At each side of a 20 mm wide flight camera, a flat part lets the pilot set the tilt from 15 to 45 degrees up and then holds it; 600 are needed a year, and the same part should serve left and right. The camera turns on an M2 screw, and a second M2 screw stands 3.2 mm ahead of it and 4 mm above when the camera is level. The part lies in a 3.3 mm deep recess in the cage's wall that reaches, from the pivot, 10.6 mm ahead, 11.4 mm behind, 8.5 mm up and 11.6 mm down, with the lower front corner cut away; M2 x 3 screws come through 0.9 mm of that wall 7 mm behind and 5.8 mm up, and 0.3 mm ahead and 8.4 mm down, and a 1.2 mm silicone pad presses between part and camera, whose side stands 0.2 mm from the wall's inner face. A window through the recess's floor leaves the heads of both camera screws free and in reach at every tilt, with at least 0.5 mm round them.

The second screw moves on a circle of 5.1 mm radius round the pivot, so an arc slot guides it, and the slot's ends are the stops at 15 and 45 degrees. Slot and pivot hole are 2.2 mm wide for M2, so each screw can shift by 0.1 mm; 0.2 mm in all at that radius lets the stops drift by up to about two degrees.

A flat part with no front or back fits both sides. I cut outline and slot by laser from 6061-T6 sheet, then drill the small holes in a jig and tap the two that hold the plate to the wall.

Thickness follows from the screws: an M2 x 3 through 0.9 mm of wall leaves 2.1 mm of thread, about five turns, and 2.5 mm of sheet takes all of it. It also leaves 0.8 mm of the recess's depth free for the pad, which with the 0.2 mm beside the camera squeezes it from 1.2 to 1 mm. The outline follows the recess with 0.3 to 0.4 mm of gap at top and back. Three 1.5 mm holes are extra.

CAD program (FreeCAD, mm):

```python
"""Camera plate. Corners are (y, z) on the craft, with the nose toward -y and z up; the pivot is at (-62, 26), and the thickness runs along x from 0."""

import math
import FreeCAD as App
import Part
from FreeCAD import Vector

M2_HOLE = 2.2
PLATE_SCREWS = [(-55, 31.8), (-62.3, 17.6)]
CAMERA_PLATE_T = 2.5
CAMERA_PLATE = [(-51, 34.2, 1.5), (-68.3, 34.2, 2), (-72.2, 27, 2), (-65.9, 19.9, 2), (-65.1, 14.7, 1.6), (-59.6, 14.7, 1.5), (-59, 20, 4), (-51, 29.6, 2)]
CAMERA_PLATE_HOLES, CAMERA_PLATE_HOLE_D = [(-66.2, 26), (-68.2, 28.2), (-59.8, 29)], 1.5
PIVOT, TILT, TILT_LOW, TILT_HIGH = (-62, 26), 25, 15, 45
TILT_PIN = (3.2, 4)  # second camera screw: ahead of the pivot and above it


def profile(corners):
    """A face through corners, each rounded to its radius."""
    spots, edges = [], []
    for before, (y, z, r), after in zip(corners[-1:] + corners, corners, corners[1:] + corners[:1]):
        p = Vector(0, y, z)
        a, b = (Vector(0, *before[:2]) - p).normalize(), (Vector(0, *after[:2]) - p).normalize()
        half = a.getAngle(b) / 2
        back = r / math.tan(half)
        spots.append((p + a * back, p + (a + b).normalize() * (r / math.sin(half) - r), p + b * back))
    for (start, middle, end), following in zip(spots, spots[1:] + spots[:1]):
        edges.append(Part.Arc(start, middle, end).toShape())
        if (following[0] - end).Length > 1e-6:
            edges.append(Part.LineSegment(end, following[0]).toShape())
    return Part.Face(Part.Wire(edges))


def turned(corners, angle):
    c, s = math.cos(math.radians(angle)), math.sin(math.radians(angle))
    return [(x * c - y * s, x * s + y * c, *rest) for x, y, *rest in corners]


def tilt_pin(angle):
    """Where the second camera screw stands at that tilt."""
    y, z = turned([(-TILT_PIN[0], TILT_PIN[1])], -angle)[0]
    return Vector(0, PIVOT[0] + y, PIVOT[1] + z)


def tilt_slot(width):
    low, mid, high = map(tilt_pin, (TILT_LOW, TILT, TILT_HIGH))
    # half the width, outward from the pivot
    low_out, mid_out, high_out = [(p - Vector(0, *PIVOT)).normalize() * (width / 2) for p in (low, mid, high)]
    # half the width, along the way of the screw
    low_on, high_on = low_out.cross(Vector(1, 0, 0)), high_out.cross(Vector(1, 0, 0))
    arcs = [
        Part.Arc(low + low_out, mid + mid_out, high + high_out),
        Part.Arc(high + high_out, high + high_on, high - high_out),
        Part.Arc(high - high_out, mid - mid_out, low - low_out),
        Part.Arc(low - low_out, low - low_on, low + low_out),
    ]
    return Part.Face(Part.Wire([arc.toShape() for arc in arcs]))


plate = profile(CAMERA_PLATE).extrude(Vector(CAMERA_PLATE_T, 0, 0))
plate = plate.cut(tilt_slot(M2_HOLE).extrude(Vector(CAMERA_PLATE_T, 0, 0)))
for d, spots in {M2_HOLE: [PIVOT], 2: PLATE_SCREWS, CAMERA_PLATE_HOLE_D: CAMERA_PLATE_HOLES}.items():
    for y, z in spots:
        plate = plate.cut(Part.makeCylinder(d / 2, CAMERA_PLATE_T, Vector(0, y, z), Vector(1, 0, 0)))

result = plate
Part.show(result)
```
